Behind a coil pedestal, a brake disc turns with the spindle, just where the operator reaches for a handwheel. A guard has to cover disc and caliper. x runs sideways and z up from the spindle's axis; y runs out from the pedestal's rear face.

- Disc: 340 mm across. Caliper: out to x 270, y 98.
- Four posts, 100 mm long with M8 threads, stand at x -160 and 300, z -160 and 160.
- A turning housing, 112 mm across, passes out through the guard along the axis. At y 120 a grease nipple stands 3 mm proud of it. With the handwheel, 400 mm across, taken off, the guard must slide off over both.
- A grease pipe, 11 mm across flats, runs at y 14, z 0 to x -190. Its nipple must be reachable with the guard on.
- The handwheel's rim begins at y 209, and a hand needs 100 mm in front of it.
- Free room: x -193 to 352, where a hatch begins, and z up to 215.
- 120 machines a year, with no press tools.

A guard that only keeps hands out can be thin sheet: 2 mm DC01, laser-cut and bent up on four sides into a tray. Standard bending tools do this.

The tray is 520 x 380 mm, which leaves 18 mm round the disc at the top, the bottom and the grease pipe's side, and 58 mm beyond the caliper. Its sides are 101 mm deep and end 1 mm from the pedestal, so no finger gets in behind.

On the 100 mm posts, the sheet's inside stands 2 mm clear of the caliper. Its outside is at y 102, leaving 107 mm to the handwheel's rim.

The hole for the housing is 118 mm, a gap of 3 mm all round. That is too narrow for a finger, and lets the guard slide off once the handwheel is off. To pass the housing's nipple, which takes up the whole gap, the guard is shifted 2 mm toward it.

A notch 18 mm wide and 22 mm deep in the side at x -190 straddles the grease pipe, so the nipple stays outside.

The corners are relieved for bending and close to 0.25 mm without welding. Four 9 mm holes take the M8 screws.

The part in FreeCAD (millimetres):

```python
"""Brake guard.

The origin is in the middle of its outer face, at x 70, y 102, z 0 of the brief.
Here x runs as in the brief, y points up and z toward the pedestal.
"""

import FreeCAD as App
import Part
from FreeCAD import Vector

COVER_T = 2
BRAKE_GUARD_X, BRAKE_GUARD_W, BRAKE_GUARD_H, BRAKE_POST = 70, 520, 380, 100
BRAKE_GUARD_HOLES = [(BRAKE_GUARD_X + x, z) for x in (-230, 230) for z in (-160, 160)]
UP = Vector(0, 0, 1)
SIDES = (-1, 1)


def rounded(width, length, z0, z1, radius):
    """A block centred on the z axis, its two lower edges along y rounded."""
    box = Part.makeBox(width, length, z1 - z0, Vector(-width / 2, -length / 2, z0))
    edges = [e for e in box.Edges
             if abs(e.CenterOfMass.z - z0) < 1e-6 and abs(e.CenterOfMass.y) < 1e-6]
    return box.makeFillet(radius, edges)


def folded(width, length, depth, t):
    """A sheet on z = 0 with two flanges bent up to depth, with an inner radius of t."""
    outside = rounded(width, length, 0, depth, 2 * t)
    return outside.cut(rounded(width - 2 * t, length, t, depth, t))


def block(x0, x1, y0, y1, z0, z1):
    return Part.makeBox(x1 - x0, y1 - y0, z1 - z0, Vector(x0, y0, z0))


def tray(width, height, depth, t):
    """A sheet on z = 0 with four flanges bent up to depth, relieved at the corners."""
    parts = []
    for angle, across, along, short in ((0, width, height, 0), (90, height, width, t + 0.25)):
        pieces = [folded(across, along - 5 * t, depth, t)]
        reach = along / 2 - short
        for s in SIDES:
            x = s * (across - t) / 2
            pieces.append(block(x - t / 2, x + t / 2, -reach, reach, 2.5 * t, depth))
        parts += [p.rotated(Vector(0, 0, 0), UP, angle) for p in pieces]
    return parts[0].multiFuse(parts[1:]).removeSplitter()


guard = tray(BRAKE_GUARD_W, BRAKE_GUARD_H, BRAKE_POST + 1, COVER_T)
cuts = [Part.makeCylinder(118 / 2, COVER_T, Vector(-BRAKE_GUARD_X, 0, 0), UP)]
cuts += [Part.makeCylinder(9 / 2, COVER_T, Vector(x - BRAKE_GUARD_X, z, 0), UP) for x, z in BRAKE_GUARD_HOLES]
cuts.append(block(-BRAKE_GUARD_W, 0, -9, 9, BRAKE_POST - 21, BRAKE_POST + 1))  # round the grease pipe

result = guard.cut(cuts).removeSplitter()
Part.show(result)
```
